A turning latch hub must stay where the load port left it, at either end of its swing, until the port's pins come back. Two springs, on opposite sides of the hub, press on its rim. The rim's radius is 37.5 mm, with round-bottomed V-notches whose flanks slope 30° from the rim and would meet 1.4 mm below it. Each spring rests outward against two seats whose faces are 39.3 mm from the hub's axis and 56 mm apart, in pockets that end 62.6 mm apart. The room is 15.7 mm high. Together the two should hold the hub with at least 0.25 N·m, yet let go well below 0.8 N·m. It runs dry in a cleanroom and stays loaded for months. 20,000 a year.

A spring that stays loaded for months without grease or metal dust points to PEEK, moulded as a plain leaf with a half-round nose of 2 mm radius in the middle.

The leaf is 62 mm long, 1.5 mm thick and 15.1 mm high, so it nearly fills the room and cannot tip. Over the 56 mm span its stiffness is 48 × 3700 × 4.25 / 56³ = 4.3 N/mm. In a notch it is still bent by about 0.6 mm, which takes up play; on the plain rim it is bent by about 1.7 mm and presses with some 7 N. The strain there is 6 × 1.5 × 1.7 / 56² = 0.5%, low enough for long service.

The nose touches the notch's two flanks, not its bottom, so it centres the hub. I estimate 0.35 to 0.5 N·m to leave a notch, to be tested.

The model, in CadQuery:

```python
"""Detent spring, lying on its back: z points from the leaf toward the hub's axis, and y runs along that axis.
The origin is in the middle of the leaf's inner face, 37.8 mm from the hub's axis when the leaf lies unbent on its seats."""

import cadquery as cq

PLAY = 0.3  # of moulded running fits
SEAT = 20.7  # height of the hub's housing, with its floor and ceiling
DOOR_WALL = 2.5
CEILING = SEAT - DOOR_WALL
LEAF_L = 62
LEAF_T = 1.5
BUMP_R = 2
LEAF_H = CEILING - DOOR_WALL - 2 * PLAY

leaf = (
    cq.Workplane("XZ")
    .moveTo(-LEAF_L / 2, -LEAF_T)
    .lineTo(LEAF_L / 2, -LEAF_T)
    .lineTo(LEAF_L / 2, 0)
    .lineTo(BUMP_R, 0)
    .threePointArc((0, BUMP_R), (-BUMP_R, 0))
    .lineTo(-LEAF_L / 2, 0)
    .close()
    .extrude(LEAF_H / 2, both=True)
)

result = leaf
```
